Under a firefighting drone's tray, this piece carries two extinguisher balls and their release gear. Datum: tray's underside, midway between the balls; y runs toward them.

- Balls hang at y = ±76 from tabs 13 mm wide and 2 mm thick, their faces square to y, each with a 7 mm eye. A tab's top is 6.5 mm above its eye's centre.
- A 3.92 mm pin along y, 23.5 mm down, holds each tab and is drawn 14.1 mm inward.
- Two standard servos: case 40 by 20, lug holes 48 by 10, centred at y = ±34, 13.5 mm down. Lugs seat at x = -17.2.
- M4 screws from the tray: (0, ±65) and (-13.2, 0).
- A cover below, at 31 mm, takes M3 screws at (-13.2, ±58).
- Each ball pulls up to 45 N and may swing. Gloved crews load from below, by feel.
- 300 a year.

The pins must slide freely, so their bores, the tab pockets and the servo seats belong in one solid. I mill it from 6061 and ream the bores in a jig.

At each end a fork surrounds a pocket of 14 by 7 mm, open below with a 3 mm flare to guide the tab. The pocket is 14.3 mm deep. A tab pushed against its roof has its eye round the pin's line, so nobody has to aim. Along y there is 5 mm of play for swing.

The pin is held on both sides of the pocket, by 14.5 mm of metal inside and 6.5 mm outside. In bending it sees about 45 x 7 / 4 = 79 N mm, or 13 MPa. The fork is 22 mm wide at the pocket, leaving 4 mm at each side.

Between the forks, one post 8 mm thick takes the servos' inner lugs. The outer lugs seat on the forks' roots, which are at least 10.2 mm thick. That leaves 40.6 mm windows for the cases. A 3 mm web against the tray ties everything together.

The model, in CadQuery:

```python
"""Dropper beam."""

import cadquery as cq

BALL_PITCH = 76
BEAM_T, BEAM_H, BEAM_X, FORK_W, FORK_START, FORK_END = 3, 31, (-17.2, -9.2), 14, 58, 86
FORK_HEAD_W, FORK_HEAD_Y, POCKET, POCKET_R, POCKET_DEPTH, POCKET_FLARE = 22, 66, (14, 7), 2.1, 14.3, 3  # pushed home, the tab has its eye in line with the pin
SERVO = (37, 40, 20)
SERVO_Y = 34
SERVO_Z = -13.5
SERVO_LUG_L = 54
SERVO_SCREWS = (48, 10)
HOOK_D = 4
HOOK_Z = -23.5
PITCH = {2.5: 0.45, 3: 0.5, 4: 0.7, 5: 0.8}
UP, DOWN = (0, 0, 1), (0, 0, -1)


def corners(width, length, x=0, y=0):
    return [(x + i * width / 2, y + j * length / 2) for i in (-1, 1) for j in (-1, 1)]


def middle(span):
    return sum(span) / 2


def drill(body, holes):
    """Cuts the holes into the body. A blind thread's core hole goes three pitches deeper."""
    for at, along, d, depth, kind, blind in holes:
        plane = cq.Plane(origin=at, normal=along)
        body = body.cut(cq.Workplane(plane).circle(d / 2).extrude(depth))
        if kind == "tap" and blind:
            body = body.cut(cq.Workplane(plane).circle((d - PITCH[d]) / 2).extrude(depth + 3 * PITCH[d]))
    return body


def upright(x, y):
    return cq.selectors.NearestToPointSelector((x, y, -BEAM_H / 2))


BEAM_SCREWS = [(0, -65), (middle(BEAM_X), 0), (0, 65)]
SERVO_LUG_HOLES = [p for end in (-1, 1) for p in corners(*SERVO_SCREWS, end * SERVO_Y, SERVO_Z)]
SHROUD_SCREWS = [(middle(BEAM_X), end * (SERVO_Y + SERVO_SCREWS[0] / 2)) for end in (-1, 1)]
BEAM_HOLES = [*(((x, y, 0), DOWN, 4, 9, "tap", True) for x, y in BEAM_SCREWS), *(((x, y, -BEAM_H), UP, 3, 6, "tap", True) for x, y in SHROUD_SCREWS),
              *(((BEAM_X[0], y, z), (1, 0, 0), 3, 6.5, "tap", True) if abs(y) > SERVO_Y else ((BEAM_X[0], y, z), (1, 0, 0), 3, BEAM_X[1] - BEAM_X[0], "tap", False) for y, z in SERVO_LUG_HOLES),
              *(((0, end * FORK_END, HOOK_Z), (0, -end, 0), HOOK_D, FORK_END - FORK_START, "ream", False) for end in (-1, 1))]

window = (SERVO_Y - SERVO[1] / 2 - 0.3, SERVO_Y + SERVO[1] / 2 + 0.3)
post_end, half, head = SERVO_Y + SERVO_LUG_L / 2 + 2, FORK_W / 2, FORK_HEAD_W / 2

fork = (
    cq.Workplane("XY")
    .polyline([(BEAM_X[0], window[1]), (-half, window[1]), (-half, FORK_START), (half, FORK_START), (half, FORK_HEAD_Y), (head, FORK_HEAD_Y),
               (head, FORK_END), (-head, FORK_END), (-head, post_end), (BEAM_X[0], post_end)])
    .close()
    .extrude(-BEAM_H)
    .edges(upright(-head, post_end) + upright(-half, FORK_START) + upright(half, FORK_HEAD_Y))
    .fillet(3.1)
)
post = cq.Workplane("XY").center(middle(BEAM_X), 0).rect(BEAM_X[1] - BEAM_X[0], 2 * window[0]).extrude(-BEAM_H)
plate = (
    cq.Workplane("XY")
    .box(half - BEAM_X[0], 2 * post_end, BEAM_T, centered=(False, True, False))
    .translate((BEAM_X[0], 0, -BEAM_T))
)
pockets = (
    cq.Workplane("XY", origin=(0, 0, -BEAM_H))
    .pushPoints([(0, -BALL_PITCH), (0, BALL_PITCH)])
    .rect(*POCKET)
    .extrude(POCKET_DEPTH)
    .edges("|Z")
    .fillet(POCKET_R)
)

beam = plate.union(fork).union(fork.mirror("XZ")).union(post).cut(pockets)
beam = (
    beam.faces("<Z")
    .edges()
    .filter(lambda e: abs(e.Center().x) < POCKET[0] / 2 + 0.1 and abs(abs(e.Center().y) - BALL_PITCH) < POCKET[1] / 2 + 0.1)
    .chamfer(POCKET_FLARE)
)

result = drill(beam, BEAM_HOLES)
```
